The upper body of a delivery robot stands above its base with an open slit between, through which a laser scanner looks out. Three of these parts carry the body across, out of the scanner's view.

- Lower plate: steel, 3 mm, with two 4.5 mm holes 100 mm apart; M4 screws come from below.
- Upper plate: the same holes straight above, M4 screws from above. Clear height between the plates: 52 mm.
- No tool or hand reaches between the plates once they are closed.
- Plastic covers come within 21 mm of the line of the screws on one side.
- Load on one part: 700 N up or down when someone pushes the robot's top, and 150 N sideways.
- 9,000 a year.

Screws arrive from both ends and nobody can hold a nut inside, so the part needs its own threads. Steel sheet of 4 mm gives M4 one full diameter. That sets the thickness.

A channel is the simplest shape that offers two flat faces 52 mm apart: S235, laser cut, two bends, tapped, powder coated. It is 130 mm long, which leaves 15 mm beyond each screw, and its flanges are 28 mm wide. The web's outside stands 18 mm from the screw line, 3 mm clear of the covers.

The vertical load acts 16 mm from the middle of the web and bends it: 700 N x 16 mm / (130 x 4² / 6) = 32 MPa. If one part takes all 150 N sideways, that adds about 10 MPa. Both are far below the yield of 235.

The model, in OpenSCAD:

```openscad
// Riser. A channel that carries the body across the slit; its screws lie on the x axis.

$fn = 96;
eps = 0.01;

SIDES = [-1, 1];

PLATE_T = 3;
DECK_Z = 285;
DECK_TOP = DECK_Z + PLATE_T;
RISER_L = 130;
RISER_W = 28;
RISER_T = 4;
FLOOR_Z = 340;

riser_h = FLOOR_Z - DECK_TOP;
edge = 10;                               // free edge of both flanges
bend = edge - RISER_W + 2 * RISER_T;     // centre of both bends

// A block with its two web corners rounded about the bend centres, open end at x = end.
module bend_side(r, end) {
    inset = 2 * RISER_T - r;
    hull() {
        for (y = [2 * RISER_T, riser_h - 2 * RISER_T])
            translate([bend, y]) circle(r);
        translate([bend, inset]) square([end - bend, riser_h - 2 * inset]);
    }
}

// The section of the folded sheet, with an inside radius of one thickness.
module section() {
    difference() {
        bend_side(2 * RISER_T, edge);
        bend_side(RISER_T, edge + eps);
    }
}

module riser() {
    difference() {
        rotate([90, 0, 90])
            linear_extrude(RISER_L, center = true) section();
        for (side = SIDES)
            translate([side * 50, 0, -eps])
                cylinder(h = riser_h + 2 * eps, r = 4 / 2);
    }
}

riser();
```
